In a pocket tool's handle, one lever must lock any of up to five blades open, and a thumb on either side must be able to lift it. From the blade pivot, with the open blade pointing to -x, the lever swings on a 2.43 mm pin at (-9, 6.4) between walls 14 mm apart inside and 16 mm outside, which are open above the line (5.9, 4.5), (2.5, 4.5), (-2.8, 5.4), (-6, 8.5); along the lower edge of this opening a pressed panel sets each wall 0.5 mm further out, and over the pin a web with its underside at y = 9 joins the walls, with inside corners of 1.5 mm radius; each blade's end face runs from (5.15, 4.1) to (5.5, 6.5), its tail passes at 8.5 mm radius while it opens, and its back, at y = 4.1, needs a stop below the pin. The blades are spread over 13 mm, one pushes with up to 680 N, and a return spring of 1 mm wire, 4.6 mm across and 3.8 mm long, sits on the pin 0.8 mm off centre with one leg pressing the lever down; 200,000 a year, outdoors.

I let the blade push the lever endways against its pin, so the 680 N runs straight from nose to pin. The middle arches over the passing tails, 2.2 mm above that line, so it bends as well. It is 1.9 mm thick there; if only 5 mm of its width carries the load, that makes 680 × 2.2 / (5 × 1.9² / 6) = about 500 MPa of bending and 680 / (5 × 1.9) = about 70 MPa of compression. Hardened 420 yields at about 1200 MPa, so it holds. The nose face follows the blades' end faces, with a slight crown that takes up the pins' play. The heel at (4.2, 4.7) rides on the passing tails and lifts the lever about 11 degrees.

The hub has a radius of 2.3 mm, so its underside lies at y = 4.1 and is the open blade's stop. A 4.2 mm slot takes the spring, and its sloping floor takes the spring's leg.

The middle is 16 mm wide and fills the openings in the walls. Hub and nose are narrowed to 13.6 mm to pass between the walls. A tab 7.8 mm long stands 0.9 mm out of each side of the lever for the thumb, 9.7 mm from the pin. That is only 0.4 mm out of the wall's panel below it, so the thumb must press into the opening between them to catch the tab's full depth.

Steps, slot and tabs in one small piece suit metal injection moulding in 420 stainless. The 2.5 mm bore is reamed, then the lever is hardened and blackened.

The model, in CadQuery:

```python
"""Lock lever."""

from math import radians, tan
import cadquery as cq

WALL = 1
HALF_W = 8
BACK = 10
BUTT = -12.7
INSIDE = HALF_W - WALL
PIVOT_PLAY = 0.03
LOCK_AT, LOCK_PIN_D = (-9, 6.4), 2.5
LOCK_PLAY = 0.07  # the lever's bore is hardened after reaming
PANEL_H = 0.5
FACE = HALF_W + PANEL_H
HUB_R = 2.3
SPINE_Y = -4.1
LOCK_X, LOCK_SLOPE = 5.15, 9  # the lock face leans 4 degrees more than the nose's path: a wedge that locks itself
NOSE_HEEL = (4.2, 4.7)  # this corner rides on the tangs' lobes
NOSE_STEP = 5.2


def on_lock_face(y, proud=0):
    return LOCK_X + proud + (y + SPINE_Y) * tan(radians(LOCK_SLOPE)), y


CROWN = (PIVOT_PLAY + LOCK_PLAY) / 2  # the nose's crown takes up the pins' play
NOSE = [(*on_lock_face(6.6), 3), (*on_lock_face(5.3, CROWN), 8), (*on_lock_face(NOSE_HEEL[1], CROWN - 0.02), 0.2)]
LEVER = [(LOCK_AT[0], LOCK_AT[1] + HUB_R), (-5.5, 8.15, 2), (-3.6, 9, 1), (5.2, 9, 0.5), *NOSE, NOSE_HEEL, (-0.9, 8.7, 8), (-7.5, 4.9), LOCK_AT]
LEVER_STEP_X, LEVER_HALF = -3.6, INSIDE - 0.2
LEVER_RELIEF = [(3, LEVER_HALF), (6.9, LEVER_HALF), (BACK, LEVER_HALF - 1.9), (BACK, FACE), (3, FACE)]  # as (y, z)
TAB_AT, TAB_SIZE, TAB_R, TAB_OUT = (0.7, 8.2), (7.8, 1.6), 0.6, 0.9
WIRE_D = 1
SPRING_SLOT = 4.2
SPRING_Z = -0.8
COIL_R = (LOCK_PIN_D + WIRE_D) / 2 + 0.03
LEVER_LEG_ANGLE = 45


def outline(corners):
    """The face inside a list of corners."""
    points = [c[:2] for c in corners]
    sketch = cq.Sketch().polygon([*points, points[0]])
    for x, y, *radius in corners:
        if radius:
            sketch = sketch.reset().vertices(cq.selectors.NearestToPointSelector((x, y, 0))).fillet(radius[0])
    return sketch.reset()


lever = (
    cq.Workplane("XY", origin=(0, 0, -HALF_W))
    .placeSketch(outline(LEVER))
    .extrude(2 * HALF_W)
)
lever = lever.union(
    cq.Workplane("XY", origin=(*LOCK_AT, -HALF_W)).circle(HUB_R).extrude(2 * HALF_W)
)

for s in (1, -1):
    # the rear fits inside the channel's rounded corners
    lever = lever.cut(
        cq.Workplane("YZ", origin=(LEVER_STEP_X, 0, 0))
        .polyline([(y, s * z) for y, z in LEVER_RELIEF])
        .close()
        .extrude(BUTT)
    )
    # so does the nose
    lever = lever.cut(
        cq.Workplane("XY")
        .box(4, 2, 2 * (HALF_W - LEVER_HALF))
        .translate((NOSE_HEEL[0], NOSE_STEP - 1, s * HALF_W))
    )

# thumb tabs
lever = lever.union(
    cq.Workplane("XY")
    .box(*TAB_SIZE, 2 * (HALF_W + TAB_OUT))
    .edges("|Z")
    .fillet(TAB_R)
    .translate((*TAB_AT, 0))
)

# the spring's leg bears on the sloping floor of this slot
lever = lever.cut(
    cq.Workplane("XY")
    .box(16, 8, SPRING_SLOT, centered=(True, False, True))
    .translate((0, -COIL_R - WIRE_D / 2, 0))
    .rotate((0, 0, 0), (0, 0, 1), LEVER_LEG_ANGLE)
    .translate((*LOCK_AT, SPRING_Z))
)
lever = lever.cut(
    cq.Workplane("XY").box(6, 6, SPRING_SLOT).translate((*LOCK_AT, SPRING_Z))
)

lever = lever.cut(
    cq.Workplane("XY", origin=(*LOCK_AT, -FACE)).circle(LOCK_PIN_D / 2).extrude(2 * FACE)
)

result = lever
```
